- Fixed hollow axle on which a chain saw's bar swings, round the saw motor's nose.
- Datum: top of the floor plate, on the swing axis; heights in mm.
- Floor: 7.9 thick, hole 128.4. Below it a ring has six M10 threads on a 154 circle.
- Motor: comes from below, nose 47.96 in diameter up to 82 high; two M12 screws on a 104 circle.
- Two sealed bearings, 65 × 100 × 18, one on the other, from 31 to 67 high. The swinging hub has a 90 bore below them and starts 13 above the floor.
- Chain oil must pass from a fixed M8×1 fitting into the hub, at 22 high.
- Radial load: up to 2.6 kN from the feed cylinder and 0.7 kN of chain pull.
- Chips, water; swing 92°. 80 a year.

The motor's nose sets the inside at 48 mm and the bearings set the outside at 65 mm. The wall between is 8.5 mm, and 7 mm under the circlip groove. The load of 3.3 kN is small for that, so plain C45 does, turned in one piece to keep seat, bore and bearings concentric.

A 177.8 mm flange, 12 mm thick, rests on the floor. A 128 mm spigot below it centres the spindle in the floor's hole. Six 11 mm holes take the fixing screws, and two M12 threads hold the motor, so motor and bar share one centre.

The bearings press on a 65.02 mm seat against a shoulder at 31 mm. A groove for a 65 mm circlip holds them from above.

For the oil, a radial drilling in the flange meets a riser in the wall, whose lower end is plugged by an M6 set screw. From its top a 2.5 mm cross drilling leads to a groove 22 mm above the floor. An O-ring groove lies above it and another below, on an 89.85 mm journal inside the hub. The oil thus crosses to the moving hub without a hose.

The M8×1 fitting seals with a washer, which needs a flat to sit on: the flange's round rim falls away 0.2 mm at 6 mm from the thread's axis. A 20 mm end mill therefore cuts a flat 0.3 mm deep there, along the thread's axis; it comes out 14.6 mm wide, over the flange's whole height.

CAD program (OpenSCAD, mm):

```openscad
// Spindle.

$fn = 96;
eps = 0.01;

T8 = 7.94;
M8_FINE = [8, 1];  // diameter, pitch
M6 = [6, 1];
M12 = 12;
CLEAR_10 = 11;
SQUEEZE = 0.2;  // an O-ring's squeeze and groove width, in cord diameters
GROOVE = 1.25;
FLOOR_Z = 140;
FLOOR_TOP = FLOOR_Z + T8;
SEAT_D = 177.8;
SEAT_BORE = 128;
SPINDLE_FLANGE = 12;
MOTOR_NOSE = 48;
MOTOR_BOLTS = 104;
MOTOR_ANGLE = 290;
SPINDLE_SCREWS = [for (k = [0:5]) 25 + 60 * k];  // angles
SPINDLE_SCREWS_R = 77;
SWING_Z = 215;
BEARING = [65, 100, 18];
JOURNAL = 90;
OIL_Z = 170;
OIL_RINGS_Z = [165, 175];
OIL_CORD = 2.5;
OIL_PORT_Z = 154;
OIL_PORT_ANGLE = 170;
OIL_RISER = 33;
OIL_SEAT = SEAT_D / 2 - 0.3;  // from the axis to the flat for the oil fitting's washer
OIL_GROOVE = [JOURNAL - 3, 3];  // root, width
BEARING_Z = SWING_Z - 2 * BEARING[2];

d = BEARING[0] + 0.02;
journal = JOURNAL - 0.15;
shoulder = BEARING_Z - FLOOR_TOP;
clip = SWING_Z - FLOOR_TOP;
top = clip + 8.5;
ring = o_groove(JOURNAL, OIL_CORD);

// Root and width of an O-ring's groove in a shaft.
function o_groove(bore, cord) = [bore - 2 * cord * (1 - SQUEEZE), GROOVE * cord];

// A groove of [root, width], centred on z.
function groove(land, size, z) = [
    [land, z - size[1] / 2], [size[0], z - size[1] / 2],
    [size[0], z + size[1] / 2], [land, z + size[1] / 2]
];

// Revolves a profile of [diameter, height] about z.
module turn(profile) {
    rotate_extrude() polygon([for (p = profile) [p[0] / 2, p[1]]]);
}

// A blind hole going up from z = 0, with a drill's tip.
module drilled(d, depth) {
    turn([[0, -eps], [d, -eps], [d, depth], [0, depth + d / 2 / tan(59)]]);
}

// size: [diameter, pitch]
module tapped(size, length, depth) {
    translate([0, 0, -eps]) cylinder(d = size[0], h = length + eps);
    drilled(size[0] - size[1], depth);
}

// Places a bore at radius r and height z, pointing at the axis.
module inward(r, z) {
    translate([r, 0, z - FLOOR_TOP]) rotate([0, -90, 0]) children();
}

module spindle_holes() {
    for (a = SPINDLE_SCREWS)
        rotate(a) translate([SPINDLE_SCREWS_R, 0, -eps])
            cylinder(d = CLEAR_10, h = SPINDLE_FLANGE + 2 * eps);

    for (a = [0, 180])
        rotate(MOTOR_ANGLE + a) translate([MOTOR_BOLTS / 2, 0, -T8 - eps])
            cylinder(d = M12, h = T8 + SPINDLE_FLANGE + 2 * eps);

    rotate(OIL_PORT_ANGLE) {
        // the cutter is wide enough to flatten the rim's whole height
        inward(SEAT_D / 2 + 1, OIL_PORT_Z) cylinder(d = 20, h = SEAT_D / 2 + 1 - OIL_SEAT);
        inward(OIL_SEAT, OIL_PORT_Z) tapped(M8_FINE, 10, OIL_SEAT - OIL_RISER);
        translate([OIL_RISER, 0, -T8]) tapped(M6, 8, OIL_Z - FLOOR_Z + 1);
        inward(OIL_GROOVE[0] / 2, OIL_Z) drilled(2.5, OIL_GROOVE[0] / 2 - OIL_RISER);
    }
}

difference() {
    turn(concat(
        [[SEAT_BORE - 2, -T8], [SEAT_BORE, 1 - T8], [SEAT_BORE, 0], [SEAT_D, 0],
         [SEAT_D, SPINDLE_FLANGE], [journal, SPINDLE_FLANGE]],
        groove(journal, ring, OIL_RINGS_Z[0] - FLOOR_TOP),
        groove(journal, OIL_GROOVE, OIL_Z - FLOOR_TOP),
        groove(journal, ring, OIL_RINGS_Z[1] - FLOOR_TOP),
        [[journal, shoulder - 1], [journal - 0.6, shoulder - 0.7],
         [75, shoulder - 0.7], [75, shoulder], [d, shoulder],
         // groove for DIN 471 65
         [d, clip], [62, clip], [62, clip + 2.65], [d, clip + 2.65],
         [d, clip + 7.5], [d - 2, top],
         [MOTOR_NOSE + 2, top], [MOTOR_NOSE, top - 1],
         [MOTOR_NOSE, 1 - T8], [MOTOR_NOSE + 2, -T8]]
    ), $fn = 180);
    spindle_holes();
}
```
